This part takes the torque of three planets out to the customer's machine. Stations run rearward in mm from the gearbox's mounting face.

Customer's hub: 40 mm shaft, -112 to -27, M16 end thread, 12 x 8 x 70 key at 0°, sunk 5 mm, centred at -69.5. Lip seal: 45 mm track, -24.5 to -16.5. Tapered bearing cones, 50 mm bore: -3 to 17 and 75 to 95, pressed on from the ends.

Planets: 33.75 mm out at 90°, 210° and 330°, 43.5 mm over the tips, 31.6 mm wide with washers, centred at 47, each on a pressed 16 x 56 mm pin. Sun: 30 mm across, entering from behind to station 31. The ring gear leaves 105 mm.

Peak load: 700 Nm, with 5 kN across at -69.5. It runs in oil; 400 a year.

Shaft and carrier are one piece of 42CrMo4, so no joint lies between the planets and the hub. It is turned, then windows and keyway are milled and the journals ground.

Each pin takes 700 / (3 x 0.03375) = 6.9 kN, so it is held on both sides, by cheeks 12 and 10 mm thick. The body is 102 mm across, 1.5 mm inside the ring gear. Three windows, 32 x 53 mm, let the planets in from outside. They leave 4.75 mm beside each planet's tips, enough for R6.5 corners. Between them stand three posts, about 20 mm deep, which join the cheeks.

The pin holes are 15.96 mm, since the pins are raceways and must keep their nominal size. They run through from bearing to bearing, so the two cones shut the pins in. A 34 mm bore from behind admits the sun and ends 1 mm ahead of it.

The part in build123d (millimetres):

```python
"""Output carrier."""

import math
from typing import NamedTuple
from build123d import *

class Holes(NamedTuple):
    """Equal holes in one face. depth: of the thread, the reamed seat or the plain hole."""
    at: list
    d: float
    depth: float
    kind: str = "plain"  # plain, ream or tap
    through: bool = False
    recess: tuple = (0, 0)  # counterbore: diameter, depth
    fine: float = 0  # pitch of a fine thread

    @property
    def pitch(self):
        return self.fine or PITCH[self.d]

    @property
    def drill(self):
        return {"plain": lambda: self.d, "ream": lambda: round(self.d - 0.2, 1), "tap": lambda: round(self.d - self.pitch + 0.01, 1)}[self.kind]()

    @property
    def drilled(self):
        return self.depth + (0 if self.through or self.kind == "plain" else 1 if self.kind == "ream" else 3 * self.pitch)


def polar(radius, angle):
    return radius * math.cos(math.radians(angle)), radius * math.sin(math.radians(angle))


PRESS = 0.04
SEAT = 0.02
EDGE, MOUTH = 0.5, 0.3  # chamfers of outlines and of holes
LEAD = (1.5, 0.5)  # lead-in for seals and press fits: along, across
DRILL_POINT = 140
PITCH = {3: 0.5, 4: 0.7, 5: 0.8, 6: 1, 8: 1.25, 10: 1.5, 12: 1.75, 16: 2}
SHAFT_D, SHAFT_L, SHAFT_TIP = 40, 85, -112
MODULE = 1.5
SUN_TEETH = 18
PLANET_TEETH = 27
PLANETS = 3
ORBIT = MODULE * (SUN_TEETH + PLANET_TEETH) / 2
PLANET_ANGLES = [90 + 360 * k / PLANETS for k in range(PLANETS)]
S_GEARS, GEAR_FACE = 31, 32
PIN_D = 16
TAPER_BEARING = (50, 80, 20)
OUTPUT_SEAL = (45, 65, 8)
S_FRONT_TAPER = -3
S_REAR_TAPER = 75
S_FRONT_TAPER_END, S_REAR_TAPER_END = S_FRONT_TAPER + TAPER_BEARING[2], S_REAR_TAPER + TAPER_BEARING[2]
CARRIER_D, CHEEK_FROM, CHEEK_TO, CONE_SHOULDER_D, SUN_ROOM_D, SUN_END_PLAY = 102, 19, 73, 60, 34, 1
WINDOW_W, WINDOW_R, WINDOW_FLOOR = 53, 6.5, 8
S_SHOULDER = SHAFT_TIP + SHAFT_L
CARRIER_OUTSIDE = [(SHAFT_D, SHAFT_TIP, 1), (SHAFT_D, S_SHOULDER), (OUTPUT_SEAL[0], S_SHOULDER, LEAD), (OUTPUT_SEAL[0], S_FRONT_TAPER - 2),
                   (TAPER_BEARING[0] + SEAT, S_FRONT_TAPER - 2, LEAD), (TAPER_BEARING[0] + SEAT, S_FRONT_TAPER_END), (CONE_SHOULDER_D, S_FRONT_TAPER_END), (CONE_SHOULDER_D, CHEEK_FROM),
                   (CARRIER_D, CHEEK_FROM, EDGE), (CARRIER_D, CHEEK_TO, EDGE), (CONE_SHOULDER_D, CHEEK_TO), (CONE_SHOULDER_D, S_REAR_TAPER),
                   (TAPER_BEARING[0] + SEAT, S_REAR_TAPER), (TAPER_BEARING[0] + SEAT, S_REAR_TAPER_END, LEAD)]
CARRIER_INSIDE = [(0, SHAFT_TIP), (0, S_GEARS - SUN_END_PLAY), (SUN_ROOM_D, S_GEARS - SUN_END_PLAY), (SUN_ROOM_D, S_REAR_TAPER_END, EDGE)]
PIN_HOLES = Holes([polar(ORBIT, a) for a in PLANET_ANGLES], PIN_D - PRESS, S_REAR_TAPER - S_FRONT_TAPER_END, "ream", True, (PIN_D + 1, S_REAR_TAPER - CHEEK_TO))
SHAFT_END_THREAD = Holes([(0, 0)], 16, 36, "tap")  # M16 of DIN 332 form D, without its cone
OUTPUT_KEY, OUTPUT_KEY_AT = (12, 8, 70, 5), SHAFT_TIP + SHAFT_L / 2  # DIN 6885 A: width, height, length, depth in the shaft; on the far side


def chamfered(corners, before, after):
    """(r, z) points of a turned contour given as (diameter, z, chamfer); before and after are its neighbours."""
    points = [(c[0] / 2, c[1]) for c in (before, *corners, after)]
    out = []
    for k, corner in enumerate(corners, 1):
        r, z = points[k]
        if len(corner) < 3:
            out.append((r, z))
            continue
        along, across = corner[2] if isinstance(corner[2], tuple) else (corner[2], corner[2])
        for r1, z1 in (points[k - 1], points[k + 1]):
            out.append((r + math.copysign(across, r1 - r), z) if z1 == z else (r, z + math.copysign(along, z1 - z)))
    return out


def contours(outside, inside=None):
    """Outer and inner contour of a turned piece, each from front to rear."""
    inside = inside or [(0, outside[0][1]), (0, outside[-1][1])]
    return chamfered(outside, inside[0], inside[-1]), chamfered(inside, outside[0], outside[-1])


def half_section(outside, inside=None):
    outer, inner = contours(outside, inside)
    with BuildSketch(Plane.XZ) as sketch:
        with BuildLine():
            Polyline(*outer, *inner[::-1], close=True)
        make_face()
    return sketch.sketch


def hole_cutter(holes, drilled=None):
    """One hole from z = 0 downward: counterbore, lead-in, seat or thread, and the drill's point."""
    wide, deep = holes.recess
    corners = [(wide, 0), (wide, -deep)] if wide else []
    corners += [(holes.d, -deep)] if wide or holes.kind == "plain" else [(holes.d + 2 * MOUTH, 0), (holes.d, -MOUTH)]
    corners += [(holes.d, -holes.depth)]
    if not holes.through:
        end = drilled or holes.drilled
        if holes.kind != "plain":
            corners += [(holes.drill, -holes.depth), (holes.drill, -end)]
        corners += [(0, -end - holes.drill / 2 / math.tan(math.radians(DRILL_POINT / 2)))]
    with BuildPart() as cutter:
        with BuildSketch(Plane.XZ):
            with BuildLine():
                Polyline((0, 0), *[(d / 2, z) for d, z in corners], *([(0, -holes.depth)] if holes.through else []), close=True)
            make_face()
        revolve(axis=Axis.Z)
    return cutter.part


def drill(holes, side, level, drilled=None):
    """Holes in the face at level that looks to the front or rear (at: x, y), the top (x, z) or the far side (y, z); or round the axis (angle, z)."""
    places = {"rear": lambda a, b: Location((a, b, level)), "front": lambda a, b: Location((a, b, level), (180, 0, 0)),
              "top": lambda a, b: Location((a, level, b), (-90, 0, 0)), "far": lambda a, b: Location((level, a, b), (0, 90, 0)),
              "round": lambda a, b: Rot(0, 0, a) * Location((level, 0, b), (0, 90, 0))}
    cutter = hole_cutter(holes, drilled)
    add([places[side](*p) * cutter for p in holes.at], mode=Mode.SUBTRACT)


def keyway(key, shaft_d, z):
    """The outline of a keyway on its floor, on the +x side of a shaft."""
    with BuildSketch(Plane((shaft_d / 2 - key[3], 0, z), x_dir=(0, 0, 1), z_dir=(1, 0, 0))) as sketch:
        SlotOverall(key[2], key[0])
    return sketch.sketch


with BuildPart() as piece:
    revolve(half_section(CARRIER_OUTSIDE, CARRIER_INSIDE), Axis.Z)
    for angle in PLANET_ANGLES:
        with BuildSketch(Plane((*polar(WINDOW_FLOOR, angle), S_GEARS + GEAR_FACE / 2), x_dir=(0, 0, 1), z_dir=(*polar(1, angle), 0))):
            RectangleRounded(GEAR_FACE, WINDOW_W, WINDOW_R)
        extrude(amount=CARRIER_D / 2, mode=Mode.SUBTRACT)
    drill(PIN_HOLES, "rear", S_REAR_TAPER)
    drill(SHAFT_END_THREAD, "front", SHAFT_TIP)
    extrude(keyway(OUTPUT_KEY, SHAFT_D, OUTPUT_KEY_AT), OUTPUT_KEY[1], mode=Mode.SUBTRACT)

result = piece.part
```
